- Closes the top of an outrunner motor's bell and carries torque from the magnet ring to the shaft, up to 0.17 N m at 7,400 rpm.
- Heights are from the motor's mounting face. The steel ring has a 27 H7 bore, is 29 mm outside and ends at 22.5 mm.
- Fourteen magnets, 4.2 mm wide, line that ring up to 19.5 mm and must be evenly spaced.
- The shaft's seat, 5.03 h6, runs from 23.8 mm up to a flange at 32 mm.
- A spring washer, 8.5 mm across, presses upward at 23 mm.
- Standing still inside: a stator 22.5 mm across up to 19.5 mm, coils up to 21.8 mm, and a 10 mm bearing tube up to 22 mm.
- The bell is balanced by hand, without a machine. The motor runs hot, up to 80 °C.
- Four motors a craft, 4,000 caps a year.

Ring and shaft must run true to each other, so both fits belong on one turned piece, in 6061-T6. Both are press fits, with no screws to unbalance the bell.

The 27.07 h7 spigot goes into the ring and stops on a 29 mm rim at 22.5 mm. The 5 H7 bore runs through a 9 mm boss from 23 to 32 mm, and about 7.9 mm of it grips the shaft. I expect that to hold 1 N m, hot or cold, which is to be tested. The boss's lower face also seats the 8.5 mm washer.

Below the press length, fourteen gaps 4.3 mm wide and 1.5 mm high are milled through the spigot. The ribs left between them space the magnets, so gluing needs no jig.

The inside is 23.4 mm wide and clears the stator by 0.45 mm a side. The roof is 2.2 mm thick and closed, and balancing putty goes under it. Outside, the cap tapers to 26 mm.

The part in CadQuery (millimetres):

```python
"""Motor cap. Heights as in the motor. The finished bell is balanced with putty inside the cap."""

import cadquery as cq

LEAD_IN = 0.3
MOTOR_D, MOTOR_HEIGHT = 29, 32
TUBE_TOP = 22
THRUST_RING = (4.5, 3.2, 0.5)  # between the upper bearing and the spring washer
PRELOAD_WASHER = (8.5, 3.3, 0.5)
PRELOAD_SEAT = TUBE_TOP + THRUST_RING[2]
CAP_BOSS_END = PRELOAD_SEAT + PRELOAD_WASHER[2]
STATOR_BOTTOM = 7.5
STATOR_HEIGHT = 12
MAGNET_COUNT = 14
MAGNET_WIDTH = 4.2
RING_BORE, RING_START, RING_LENGTH = 27, 4.5, 18
CAP_SEAT = RING_START + RING_LENGTH
CAP_RIM, CAP_TOP_D = 2.5, 26
CAP_BORE, CAP_ROOF, CAP_BOSS_D, CAP_HOLE = 23.4, 2.2, 9, 5
RIB_HEIGHT, RIB_PLAY = 1.5, 0.1  # the ribs space the magnets
MAGNET_TOP = STATOR_BOTTOM + STATOR_HEIGHT
RING_PRESS = 0.07

spigot, bore, bottom, roof = (RING_BORE + RING_PRESS) / 2, CAP_HOLE / 2, MAGNET_TOP - RIB_HEIGHT, MOTOR_HEIGHT - CAP_ROOF
cap = (
    cq.Workplane("XZ")
    .polyline([
        (bore, MOTOR_HEIGHT), (bore, CAP_BOSS_END), (CAP_BOSS_D / 2, CAP_BOSS_END),
        (CAP_BOSS_D / 2, roof), (CAP_BORE / 2, roof), (CAP_BORE / 2, bottom),
        (spigot - LEAD_IN, bottom), (spigot, bottom + LEAD_IN), (spigot, CAP_SEAT), (MOTOR_D / 2, CAP_SEAT),
        (MOTOR_D / 2, CAP_SEAT + CAP_RIM), (CAP_TOP_D / 2, MOTOR_HEIGHT),
    ])
    .close()
    .revolve(360, (0, 0, 0), (0, 1, 0))
    .faces(">Z")
    .edges(cq.selectors.RadiusNthSelector(0))
    .chamfer(LEAD_IN)
)
gaps = (  # a gap for each magnet
    cq.Workplane("XY")
    .workplane(offset=bottom)
    .polarArray((CAP_BORE + RING_BORE) / 4, 0, 360, MAGNET_COUNT)
    .rect(RING_BORE - CAP_BORE, MAGNET_WIDTH + RIB_PLAY)
    .extrude(RIB_HEIGHT)
)

result = cap.cut(gaps)
```
